- Keeps dirt out of an air port from the factory until the fitting goes in. Pushed in by thumb, pulled out by fingers, then thrown away.
- Port, measured from its flat face: G1/8 thread with 8.8 mm crests down to 5.5; a 10.4 relief down to 8.1; a plain 8.8 bore down to the floor at 8.7.
- It must stay in through transport and leave no shavings in the thread.
- It may cover a 14 mm circle on the face and stand up to 2 mm proud.
- No pressure; 0 to 60 °C.
- 6,000 a year, two on each cylinder.

Soft LDPE yields to the thread crests instead of being shaved by them, and at 6,000 a year a small injection mould is reasonable.

The shank is 9.1 mm under the flange and tapers half a degree a side to about 8.95 near its tip. It starts easily, then grips the 8.8 crests by 0.3 at the mouth. At 8.6 long it also reaches the plain end of the port and stops 0.1 short of the floor. A solid plug would be stiff and would sink as it cooled, so I core it from both ends. That leaves walls of 0.86 to 0.96 and a 1 mm floor across the middle, which does the closing. The 12 mm flange, 1.1 thick, stops the push and gives fingernails an edge.

The part in build123d (millimetres):

```python
"""Port cap. Push-in dust cap for a G1/8 port; z = 0 lies on the port face."""

from math import radians, tan
from build123d import *

CAP_D, CAP_FLANGE_T, CAP_BORE, CAP_DEPTH = 12, 1.1, 7.4, 4.6
CAP_DISH_D, CAP_DISH_DEPTH = 9.7, 0.3
CAP_SHANK_D, CAP_SHANK_L = 9.1, 8.6  # grips the 8.8 crests of the G1/8 thread and the port's plain end
CAP_SKIRT_ID = 7.1  # cored out behind the floor
CAP_FLOOR_T, CAP_DRAFT, CAP_BLEND, CAP_LEAD = 1, 0.5, 0.3, 0.2


def half_section(points):
    """A closed outline of (diameter, z) beside the Z axis, to be revolved."""
    with BuildSketch(Plane.XZ, mode=Mode.PRIVATE) as sketch:
        with BuildLine():
            Polyline(*[(d / 2, z) for d, z in points], close=True)
        make_face()
    return sketch.sketch


slope, floor = 2 * tan(radians(CAP_DRAFT)), CAP_FLANGE_T - CAP_DEPTH
dish, under, tip, c = CAP_FLANGE_T - CAP_DISH_DEPTH, floor - CAP_FLOOR_T, -CAP_SHANK_L, CAP_LEAD
tip_d = CAP_SHANK_D + slope * (tip + c)
with BuildPart() as cap:
    revolve(half_section([
        (0, under), (CAP_SKIRT_ID, under), (CAP_SKIRT_ID + slope * (under - tip), tip), (tip_d - 2 * c, tip), (tip_d, tip + c),
        (CAP_SHANK_D, 0), (CAP_D, 0), (CAP_D - slope * CAP_FLANGE_T, CAP_FLANGE_T),
        (CAP_DISH_D, CAP_FLANGE_T), (CAP_DISH_D - CAP_DISH_DEPTH, dish), (CAP_BORE, dish),
        (CAP_BORE - slope * (dish - floor), floor), (0, floor)]), Axis.Z)
    rims = cap.edges().filter_by(GeomType.CIRCLE)
    fillet([rim for rim in rims if rim.radius < (CAP_D + CAP_SHANK_D) / 4 and any(abs(rim.center().Z - z) < 1e-6 for z in (under, floor, 0, dish))], CAP_BLEND)

result = cap.part
```
